Players rest their hands and lean on the long upper edges of a football table. Each edge needs a cover that is pleasant to hold and hides the bare corner of the board.

The board is 22 mm thick with a square edge, z 0 at that edge. The straight run to cover is 1,442 mm; at both ends a separate corner piece continues the same profile round the bend. Below, on both faces of the board, the fittings of the rods begin 18 mm under the edge, so stay above them.

Load: 750 N pressed down by a hand on about 100 mm of length. Sweat, spilt drinks and cleaning spray, in heated rooms. Two per table, so 4,000 a year; the shorter upright edges will use the same profile in other lengths.

One profile in several lengths calls for an extrusion, so this is PVC, coloured through and sawn to length. It needs no finish, and wear doesn't show.

The top is a flat half ellipse, 9 mm high, which gives the hand a round edge. It is hollow, with a 2.5 mm wall at the crown, to save material and keep the wall even as it cools. Two ledges beside the hollow sit on the board's edge and carry the load. Taken as a flat strip over the 19 mm hollow, 7.5 N per mm, spread across it, gives about 17 MPa in the crown; as an arch it sees less.

A skirt runs 6 mm down each face, well above the rod fittings. The skirts open to just over 22 mm at their mouths, so the trim slips over the board with glue and centres itself. Outside it is 26 mm wide.

The part in FreeCAD (millimetres):

```python
"""Top trim."""

import math

import FreeCAD as App
import Part
from FreeCAD import Vector

SIDE_T = 22
SIDE_END = 756
TRIM_W, TRIM_CROWN, TRIM_SKIRT, TRIM_WALL, TRIM_CORNER = 26, 9, 6, 2.5, 35


def make_trim(length):
    """A crown whose two ledges lie on the board's edge, with a skirt down each face.

    Here y is up, with 0 at the board's edge, and z runs along the trim from its middle.
    """
    w, t = TRIM_W / 2, SIDE_T / 2

    crown = Part.Ellipse(Vector(0, 0, 0), w - 0.2, TRIM_CROWN).toShape(0, math.pi)
    skirt = Part.makePolygon([
        Vector(-w + 0.2, 0, 0),
        Vector(-w, -TRIM_SKIRT, 0),
        Vector(w, -TRIM_SKIRT, 0),
        Vector(w - 0.2, 0, 0),
    ])
    outside = Part.Face(Part.Wire([crown, skirt])).extrude(Vector(0, 0, length))

    r = w - TRIM_WALL - 1
    hollow = Part.Ellipse(Vector(0, 0, 0), r, TRIM_CROWN - TRIM_WALL).toShape(0, math.pi)
    slot = Part.makePolygon([
        Vector(-r, 0, 0),
        Vector(-t, 0, 0),
        Vector(-t - 0.2, -TRIM_SKIRT - 1, 0),
        Vector(t + 0.2, -TRIM_SKIRT - 1, 0),
        Vector(t, 0, 0),
        Vector(r, 0, 0),
    ])
    inside = Part.Face(Part.Wire([hollow, slot])).extrude(Vector(0, 0, length))

    return outside.cut(inside).translated(Vector(0, 0, -length / 2))


TOP_TRIM_L = 2 * (SIDE_END - TRIM_CORNER)

result = make_trim(TOP_TRIM_L)
Part.show(result)
```
